Wires enter a servo motor through two windows under its connector block. A seal is needed between block and frame, on two flat faces held 1 mm apart by metal spacers.

From the middle of the block's front edge, y rearward:

- Frame face: 73 mm wide, y 1 to 29. Block foot: 72 mm wide, y 0 to 29.
- Wire openings: 21 × 11.5 mm, corners R4, centred at (±13, 17.25). Nothing may hang into them.
- Spacers: 5 mm outside, at (±31, 23.5) and (0, 6).
- Only three M3 screws close the joint, so it must seal at low pressure.
- It keeps out dust and drips at about 110 °C.
- 3,000 a year.

Three small screws cannot press a solid rubber sheet evenly over a joint 73 mm wide. Closed-cell silicone sponge seals at low pressure and stands 110 °C.

The sheet is 1.5 mm thick. The spacers stop the joint at 1 mm, so it is squeezed by a third however hard the screws are tightened.

The outline is 73 × 29 mm with R2 corners and covers both faces. The two windows match the wire openings and leave a 5 mm strip between them. The screw holes are 5 mm, so the sponge also locates the spacers during assembly. At least 3 mm of sponge remains between any hole and the outer edge.

Everything lies in one flat outline, so a steel-rule die cuts the gasket in a single stroke.

CAD program (CadQuery, mm):

```python
"""Block gasket."""

import cadquery as cq

HOUSING_END = 176
REAR_L = 28
PEDESTAL_W = 73
WINDOW_X = 13
WINDOW_W = 22
WINDOW_FROM = 10
WINDOW_TO = 22.5
WINDOW_R = 4.5
SLEEVING_T = 0.5
COVER_Z = HOUSING_END + REAR_L
BLOCK_FRONT = 175
FOOT_R = 2
FOOT_L = COVER_Z - BLOCK_FRONT
BLOCK_SCREWS = [(-31, 23.5), (31, 23.5), (0, 6)]
GASKET_T = 1.5
SPACER_D = 5
BLOCK_SETBACK = HOUSING_END - BLOCK_FRONT
WIRE_WAY = (WINDOW_W - 2 * SLEEVING_T, WINDOW_TO - WINDOW_FROM - 2 * SLEEVING_T, WINDOW_R - SLEEVING_T)
WINDOW_MIDDLE = (WINDOW_FROM + WINDOW_TO) / 2

way_w, way_h, way_r = WIRE_WAY
wire_ways = (
    cq.Workplane("XY")
    .pushPoints([(x, BLOCK_SETBACK + WINDOW_MIDDLE) for x in (WINDOW_X, -WINDOW_X)])
    .rect(way_w, way_h)
    .extrude(GASKET_T)
    .edges("|Z")
    .fillet(way_r)
)
spacer_holes = cq.Workplane("XY").pushPoints(BLOCK_SCREWS).circle(SPACER_D / 2).extrude(GASKET_T)

gasket = (
    cq.Workplane("XY")
    .box(PEDESTAL_W, FOOT_L, GASKET_T, centered=(True, False, False))
    .edges("|Z")
    .fillet(FOOT_R)
    .cut(wire_ways)
    .cut(spacer_holes)
)

result = gasket
```
